- Pushes a toy dart out of its barrel when a catch lets the dart go.
- Datum: the plunger's front end at rest; distances run backward.
- It slides in a 7.3 mm bore. In front, the bore narrows to 5.6 mm at 2.6 mm, on a cone of 40° to the axis, which stops the plunger. The bore's floor is at 27.4 mm and must stop it after 15 mm of travel.
- Spring: 5 mm outside, about 6.3 mm long when solid, 0.6 N at rest and 6 N fully back. It stands round a post on the floor, up to 3.4 mm thick and 7.8 mm tall.
- A sprung catch plate, 2 mm thick, crosses the bore at 7.3 mm. With the plunger back, its edge rises to 1.3 mm from the axis. The plunger must never hook on it, only push it aside.
- The dart's tail is a 4.2 mm dome.
- 100,000 a year; dry or lightly greased.

Two stops and a travel of 15 mm fix the length: 27.4 − 15 = 12.4 mm. The rest is about sliding freely and never latching, so I choose moulded acetal, which is slippery and tough under repeated blows.

The outside is 7 mm, 0.15 mm a side smaller than the bore. The nose is a cone of the same 40° as the seat, so each shot lands on a broad ring instead of an edge. Its tip is only 1.2 mm across. The risen catch stops 1.3 mm from the axis, so the tip passes it with 0.7 mm to spare and the cone then wedges it away.

Behind the nose it is a cup of about 5.3 mm bore, which takes the spring inside and keeps the launcher short. The cup's floor lies 3.7 mm behind the tip. Fully back, that leaves the spring 8.7 mm, clear of its solid length and of the post. The wall is about 0.8 mm, and the cup draws straight off its core.

The model, in FreeCAD:

```python
"""Plunger. A cup over the launch spring, its nose at z = 0; the cone cams the catch aside."""

import math
import FreeCAD as App
import Part
from FreeCAD import Vector

PLUNGER_D = 7
PLUNGER_L = 12.4
PLUNGER_NOSE = 3.7
PLUNGER_BORE = 5.3
PLUNGER_TIP_D = 1.2
PLUNGER_CONE = 40


def slope(degrees):
    return math.tan(math.radians(degrees))


def on_cone(d):
    """Where the plunger's cone has that diameter, from its tip."""
    return (PLUNGER_TIP_D - d) / 2 / slope(PLUNGER_CONE)


r = PLUNGER_D / 2
profile = Part.makePolygon([
    Vector(0, 0, 0),
    Vector(PLUNGER_TIP_D / 2, 0, 0),
    Vector(r - 0.1, 0, on_cone(PLUNGER_D - 0.2)),
    Vector(r, 0, -PLUNGER_L),
    Vector(PLUNGER_BORE / 2 + 0.02, 0, -PLUNGER_L),
    Vector(PLUNGER_BORE / 2 - 0.07, 0, -PLUNGER_NOSE),
    Vector(0, 0, -PLUNGER_NOSE),
    Vector(0, 0, 0),
])
plunger = Part.Face(profile).revolve(Vector(0, 0, 0), Vector(0, 0, 1), 360)

result = plunger
Part.show(result)
```
